Two people lift a 51 kg ion source by two handles on its front, face up or lying on its side. Each handle therefore sees 250 N, either straight away from the face or sideways, square to the handle's own plane. The handle stands on a 3 mm steel cover, which we drill to suit; its feet may be up to 130 mm apart. Screws come from behind the cover, and their heads have a 10 mm hole, 6 mm deep, to sit in. Allow for four gloved fingers, 80 mm wide and 25 mm deep. In front of the cover 80 mm is free. It stays in the vacuum chamber in use, facing the process, so it must be clean, smooth and free of trapped gas. 80 a year.

A bent round bar has no welds or crevices and is smooth in the hand. I use 10 mm 304L bar with two bends of 15 radius, electropolished.

The legs are 106 apart and the bar stands 40 high, which leaves 96 by 30 inside for the fingers. With 250 N in the middle, the bar sees at most 250 × 106 / 4 = 6,600 N mm, or 67 MPa. Pulled sideways, each leg carries 125 N at 35 mm. At the foot, where the thread takes out the core, that gives 48 MPa.

Each foot has an M5 thread, 11 deep. The screw's 8.5 mm head fits the 10 mm hole behind the cover, and 2.5 of wall remains round the thread. The hole is blind, so it takes a screw drilled through to let the gas out.

CAD program (CadQuery, mm):

```python
"""Handle."""

import cadquery as cq

HANDLE_D = 10
HANDLE_SPAN = 106
HANDLE_H = 40
HANDLE_BEND = 15
HANDLE_TAP = 11
HANDLE_TOP = HANDLE_H - HANDLE_D / 2
HANDLE_PATH = (
    cq.Workplane("XZ")
    .moveTo(-HANDLE_SPAN / 2, 0)
    .lineTo(-HANDLE_SPAN / 2, HANDLE_TOP - HANDLE_BEND)
    .tangentArcPoint((HANDLE_BEND, HANDLE_BEND))
    .lineTo(HANDLE_SPAN / 2 - HANDLE_BEND, HANDLE_TOP)
    .tangentArcPoint((HANDLE_BEND, -HANDLE_BEND))
    .lineTo(HANDLE_SPAN / 2, 0)
)

handle = (
    cq.Workplane("XY", origin=(-HANDLE_SPAN / 2, 0, 0))
    .circle(HANDLE_D / 2)
    .sweep(HANDLE_PATH)
)
taps = (
    cq.Workplane("XY")
    .pushPoints([(-HANDLE_SPAN / 2, 0), (HANDLE_SPAN / 2, 0)])
    .circle(5 / 2)  # M5
    .extrude(HANDLE_TAP)
)

result = handle.cut(taps)
```
